We need a spacer that also adjusts. It holds a guide wheel under the carriage plate of a small slide and must move that wheel at least 0.5 mm toward or away from the rail, to take out play.

The datum is the plate's underside. The plate is 3 mm thick, with a 7.2 mm hole in which your part turns. The wheel's top shim, 8 mm across, lies 6 mm below the datum. An M5 axle screw passes through everything. Its 9 mm head sits on the plate's top, and tightening its nut must lock the setting.

The fitter reaches the part only from the side, between plate and wheel, with an ordinary open spanner. The wheel brings 12.5 N along its axle. Settings are made at assembly and again when the wheels wear. There are two in each slide, 800 a year.

The part turns in the plate about one axis and carries the axle on another. I start from 10 mm hexagon bar, so the spanner flats need no milling. The hexagon is 6 mm high and fills the gap between plate and shim.

Above it a collar, 7.13 mm across, turns in the 7.2 mm hole. It is 2.5 mm high and ends 0.5 mm below the plate's top, so the screw head clamps the plate and locks the setting.

The 5.1 mm bore is 0.7 mm off centre, which moves the wheel 0.7 mm each way. More throw costs support: the head now overlaps the hole's edge by only 4.5 − 0.7 − 3.6 = 0.2 mm on one side. The collar's thinnest wall is 3.565 − 0.7 − 2.55 = 0.3 mm. That is why I use 303 stainless steel, which also machines cleanly.

The model, in build123d:

```python
"""Eccentric spacer, collar up: z = 0 lies on the wheel's top shim, and the plate's underside is at z = 6."""

from build123d import *

LEAD_IN = 0.3
SPACER_H = 6
ECCENTRIC_AF, ECCENTRIC_THROW, ECCENTRIC_BORE = 10, 0.7, 5.1
COLLAR_HOLE, COLLAR_H = 7.2, 2.5
COLLAR_D = COLLAR_HOLE - 0.07  # turns freely in the anodised hole
ON_FLOOR = (Align.CENTER, Align.CENTER, Align.MIN)

with BuildPart() as eccentric:
    with BuildSketch():
        RegularPolygon(ECCENTRIC_AF / 2, 6, major_radius=False)
    extrude(amount=SPACER_H)
    with Locations((0, 0, SPACER_H)):
        Cylinder(COLLAR_D / 2, COLLAR_H, align=ON_FLOOR)
    chamfer(eccentric.edges().sort_by(Axis.Z)[-1], LEAD_IN / 2)
    with Locations(Location((ECCENTRIC_THROW, 0, 0), (180, 0, 0))):
        CounterSinkHole(ECCENTRIC_BORE / 2, ECCENTRIC_BORE / 2 + LEAD_IN, counter_sink_angle=90)

result = eccentric.part
```
